- Keeps a toy robot's foot level: with the thigh it forms a parallelogram between hip and lower leg.
- Datum: centre of the upper pin; x rearward, y up.
- Two plastic pins of 5 mm, at (0, 0) and (0, −49), both square to the x–y plane.
- Side room: 6.4 mm between the faces at the upper pin, 6.3 mm at the lower one.
- The slot in the lower leg runs from x = −6 to 8 and up to y = −41.
- The link is seen from behind and should bow rearward above the knee.
- Motion: ±7° at each pin, once or twice a second, without grease.
- Load: 350 N of pull or push between the pins, when a child forces the foot.
- 200,000 a year.

350 N along a bowed bar is mostly a bending problem. The link is acetal, which runs dry on plastic pins, and is moulded in one piece.

The visible bar is 4.2 mm wide, 6 mm thick and bows back by 4.6 mm. Alone, it would see 350 × 4.6 / 17.6 + 350 / 25 = 105 MPa, beyond acetal's strength. A 3 mm web therefore fills the bow as far as x = −2. It moves the section's centre back toward the line of pull, and the stress drops to about 33 MPa. The web is thinner than the bar and lies in the middle of its thickness, so the bow still reads as a slim bar.

Each eye is 9 mm across with a 5.3 mm bore, which gives 0.15 mm of play a side. The material beside the bore carries 350 / (3.7 × 6) = 16 MPa. Chamfers of 0.4 mm lead the pins in from either side.

The link is symmetric about its middle plane, so the same piece fits both legs.

The part in OpenSCAD (millimetres):

```openscad
// Leg link.

$fn = 96;

PLAY = 0.15;  // a side, in running fits
HIP_HEIGHT = 150;
KNEE_HEIGHT = 101;
THIGH = HIP_HEIGHT - KNEE_HEIGHT;

LINK_WIDE = 6;
LINK_PIN = 5;
LINK_PATH = [[0, 0], [-0.4, -22], [4.6, -34], [4.6, -41], [0, -THIGH]];
LINK_WEB = [[-2, -20], [-2, -THIGH], for (k = [len(LINK_PATH) - 1 : -1 : 1]) LINK_PATH[k]];
LINK_WEB_THICK = 3;
EYE_WALL = 2;
PEG_PIN = 5;

eps = 0.01;

function normal(a, b) = [b.y - a.y, a.x - b.x] / norm(b - a);

// The line that runs by to the right of path, with mitred corners.
function beside(path, by) =
    let (last = len(path) - 1)
    [
        for (k = [0 : last])
            let (
                u = normal(path[max(k - 1, 0)], path[max(k, 1)]),
                v = normal(path[min(k, last - 1)], path[min(k + 1, last)])
            )
            path[k] + (u + v) * by / (1 + u * v)
    ];

// The outline of a rib or panel line along path.
module stroke(path, width) {
    right = beside(path, width / 2);
    left = beside(path, -width / 2);
    polygon([each right, for (k = [len(left) - 1 : -1 : 0]) left[k]]);
}

// A running fit for a pin, chamfered at both mouths.
module pin_hole(pin, chamfer = 0.4) {
    r = pin / 2 + PLAY;
    top = LINK_WIDE / 2 + eps;
    rotate_extrude()
        polygon([
            [0, -top], [r + chamfer + eps, -top], [r, chamfer - LINK_WIDE / 2],
            [r, LINK_WIDE / 2 - chamfer], [r + chamfer + eps, top], [0, top],
        ]);
}

module link() {
    eyes = [[LINK_PATH[0], PEG_PIN], [LINK_PATH[len(LINK_PATH) - 1], LINK_PIN]];
    difference() {
        union() {
            linear_extrude(LINK_WIDE, center = true) {
                stroke(LINK_PATH, 4.2);
                for (eye = eyes)
                    translate(eye[0]) circle(d = eye[1] + 2 * EYE_WALL);
            }
            linear_extrude(LINK_WEB_THICK, center = true)
                polygon(LINK_WEB);
        }
        for (eye = eyes)
            translate(eye[0]) pin_hole(eye[1]);
    }
}

link();
```
